A talking toy listens through a 1.6 mm hole in its chest, and this part holds the microphone capsule behind that hole and keeps motor noise and the toy's own voice from reaching it through the housing. The capsule is 6 mm across and 2.7 mm long, with a 4.4 mm cloth standing 0.2 mm proud of its front; the housing offers a round blind pocket on the hole's axis, 7.8 mm across and 3.8 mm deep, and the capsule's back, with its soldered leads, should end level with the pocket's mouth. It is pushed in by hand, must hold by itself through falls, and is needed 100,000 times a year.

The capsule must be held, sealed and isolated at once, which a soft ring does without glue. TPE is injection moulded for it.

The outside is 8.0 mm for a 7.8 mm pocket, and the bore is 5.8 mm for a 6 mm capsule. The 1.1 mm wall is thus squeezed to 0.9 mm all round, which grips both and closes the path past the capsule.

Pocket depth less capsule length leaves 3.8 − 2.7 = 1.1 mm in front. A lip fills it and seals against the chest. Its opening leaves the sound hole free and must clear the 4.4 mm cloth once the sleeve is in its pocket, so it is moulded at 5.0 mm. Rubber keeps its volume, and the lip is shut in between chest and capsule, so squeezing the outside from 8.0 to 7.8 mm closes the opening to √(5.0² − 8.0² + 7.8²) = 4.7 mm, which still leaves the capsule a rim to rest on. An opening of 4.6 mm would close to 4.2 mm, and the lip would land on the cloth's edge.

Small chamfers at the front edge and at the bore's mouth help the sleeve into the pocket and the capsule into the sleeve.

The part in build123d (millimetres):

```python
"""Microphone sleeve. Squeezed into its pocket and round the capsule; the front lip seals against the chest."""

import math
from build123d import *

MIC_D = 6
MIC_H = 2.7
SLEEVE_D = 8
SLEEVE_H = 3.8
SLEEVE_OPENING = 5  # as moulded; in the pocket it closes to 4.7, clear of the capsule's 4.4 cloth


def rim(corners, grow=0.0):
    """A closed outline through corners (u, v, radius), counter-clockwise, grown all round by grow."""
    points, bends, edges = [Vector(u, v) for u, v, _ in corners], [], []
    for k, (_, _, r) in enumerate(corners):
        a, b = (points[k] - points[k - 1]).normalized(), (points[(k + 1) % len(points)] - points[k]).normalized()
        turn = math.atan2(a.cross(b).Z, a.dot(b))
        out = Vector(a.Y + b.Y, -a.X - b.X).normalized()
        tip, r = points[k] + out * (grow / math.cos(turn / 2)), r and max(r + math.copysign(1, turn) * grow, 0.2)
        reach = r * abs(math.tan(turn / 2))
        bends.append((tip - a * reach, tip - out * math.copysign(r / math.cos(turn / 2) - r, turn), tip + b * reach, r))
    for k, (start, middle, end, r) in enumerate(bends):
        if (start - bends[k - 1][2]).length > 1e-6:
            edges.append(Edge.make_line(bends[k - 1][2], start))
        if r:
            edges.append(Edge.make_three_point_arc(start, middle, end))
    return Wire(edges)


def turned(corners, plane=Plane.XY):
    """A section (r, z, radius) turned about the plane's normal."""
    return plane * Solid.revolve(Plane.XZ * Face(rim(corners)), 360, Axis.Z)


r, grip, lip, opening = SLEEVE_D / 2, MIC_D / 2 - 0.1, SLEEVE_H - MIC_H, SLEEVE_OPENING / 2
with BuildPart() as sleeve:
    add(turned([(opening, 0, 0), (r - 0.3, 0, 0), (r, 0.4, 0), (r, SLEEVE_H, 0), (grip + 0.2, SLEEVE_H, 0), (grip, SLEEVE_H - 0.3, 0), (grip, lip, 0), (opening, lip, 0)]))

result = sleeve.part
```
